A cross wall is needed between the battery bay and the tail castor bay of a welded steel carrier, 150 a year, to hold up the load deck with up to 1,100 N. Heights are from the base plate's top and sideways sizes from the middle: the side walls stand 473.9 mm apart, the lid's underside is at 203.65, and side rims lie at 195.5 with notches from 219 to 226 out; the 6.35 mm base has slots 24.3 mm long at ±200, and a castor deck brings tabs 24 x 4.76 mm at ±200, underside at 73.65. It also holds a sensor bracket by two M4 screws at ±18, height 33.65, adjustable by 5 mm up and down, and passes cable bundles at ±217, height 173.65 (grommets for 30 mm holes), and one sensor lead in the middle at 59.65 (16 mm hole).

The wall must carry the deck and also place its neighbours for welding. Laser-cut 2.28 mm S235 with one bend does both. The top is bent into a flange 20 mm wide and 396 mm long that lies under the lid.

Tabs 24 mm wide stand in the base's slots, and 5.35 mm of depth keeps them inside the plate. Slots take the deck's tabs with 0.3 mm of play. Horns 7 mm wide and 3 mm high enter the rims' notches.

A window of 340 x 76 mm saves 0.46 kg. It leaves an angle about 22 mm deep under the lid. With 1,100 N spread along 340 mm, bending is 47 N m and the stress about 170 MPa, under the steel's 235. That is the hardest-worked section. Upright slots 4.5 mm wide set the sensor bracket's height. The wall is powder-coated with the tub.

CAD program (OpenSCAD, mm):

```openscad
// Bulkhead. At the tail.

$fn = 96;
eps = 0.01;

PANEL_T = 2.28;
WALL = 3.04;
DECK_T = 4.76;
PLATE = 6.35;
CLEAR_M4 = 4.5;  // clearance holes for metric screws
HALF_W = 240;
// lower and upper edge of the side walls, above the ground
CLEARANCE = 20;
TOP = 230;
FLOOR = CLEARANCE + PLATE;  // top of the base plate
GASKET_GAP = 3.4;
RIM_W = 18;
// underside and inner edge of a side rim
RIM_Z = TOP - GASKET_GAP - DECK_T;
RIM_Y = HALF_W - WALL - RIM_W;
BULKHEAD_LIP = 20;
BULKHEAD_LIP_Y = 198;
TAIL_WINDOW = 340;
WINDOW_H = 76;
WINDOW_Z = 170;
TAB_Y = 200;
TAB_W = 24;
TAB_PLAY = 0.3;
HORN_W = 7;
HORN_H = 3;
// the harness runs along the walls, over the wheel guards
GROMMET_Y = 217;
GROMMET_Z = 200;
SENSOR_GROMMET_Z = 86;
GROMMET_D = 30;
SENSOR_GROMMET_D = 16;
CASTOR_H = 100;
// its screws, and how far slots in the bulkhead set its height
HANGER_Y = 18;
HANGER_Z = 60;
HANGER_TRAVEL = 10;

SIDES = [-1, 1];

function arc(centre, r, from, to, steps = 24) =
    [for (i = [0:steps])
        let (a = from + (to - from) * i / steps)
        centre + r * [cos(a), sin(a)]];

// Section of sheet that rises from the origin and bends over to +x.
module bent(length, height, thickness, radius) {
    centre = [thickness + radius, height - thickness - radius];
    polygon(concat(
        [[thickness, 0]],
        arc(centre, radius, 180, 90),
        [[length, height - thickness], [length, height]],
        arc(centre, radius + thickness, 90, 180),
        [[0, 0]]
    ));
}

// Extrudes a profile, drawn in y and z, along +x.
module across(thickness) {
    rotate([90, 0, 90])
        linear_extrude(thickness)
            children();
}

module rounded_rectangle(size, r) {
    offset(r = r)
        square([size[0] - 2 * r, size[1] - 2 * r], center = true);
}

module upright_slot(travel, d) {
    hull()
        for (s = SIDES)
            translate([0, s * travel / 2])
                circle(d = d);
}

module outline() {
    shoulder = RIM_Z - FLOOR;
    half = HALF_W - WALL;
    translate([-half, 0])
        square([2 * half, shoulder]);  // the rims lie on its shoulders
    for (s = SIDES) {
        translate([s * TAB_Y - TAB_W / 2, -(PLATE - 1)])
            square([TAB_W, PLATE - 1 + eps]);
        translate([s * (RIM_Y + HORN_W / 2) - HORN_W / 2, shoulder - eps])
            square([HORN_W, HORN_H + eps]);
    }
}

module openings(window, deck_z, deck_t) {
    translate([0, WINDOW_Z - FLOOR])
        rounded_rectangle([window, WINDOW_H], 20);
    for (s = SIDES) {
        translate([s * GROMMET_Y, GROMMET_Z - FLOOR])
            circle(d = GROMMET_D);
        translate([s * TAB_Y - (TAB_W + TAB_PLAY) / 2, deck_z - FLOOR])
            square([TAB_W + TAB_PLAY, deck_t + TAB_PLAY]);
        translate([s * HANGER_Y, HANGER_Z - FLOOR])
            upright_slot(HANGER_TRAVEL, CLEAR_M4);
    }
}

// Its flange carries the lid. Its tabs stand in the base, its horns in the rims, and its slots take a deck's tabs.
module cross_wall(window, deck_z, deck_t) {
    high = TOP - FLOOR;
    difference() {
        union() {
            rotate([90, 0, 0])
                linear_extrude(2 * BULKHEAD_LIP_Y, center = true)
                    bent(BULKHEAD_LIP, high, PANEL_T, PANEL_T);
            across(PANEL_T)
                outline();
        }
        translate([-eps, 0, 0])
            across(PANEL_T + 2 * eps)
                openings(window, deck_z, deck_t);
    }
}

module bulkhead() {
    difference() {
        cross_wall(TAIL_WINDOW, CASTOR_H, DECK_T);
        translate([-eps, 0, SENSOR_GROMMET_Z - FLOOR])
            rotate([0, 90, 0])
                cylinder(d = SENSOR_GROMMET_D, h = PANEL_T + 2 * eps);
    }
}

bulkhead();
```
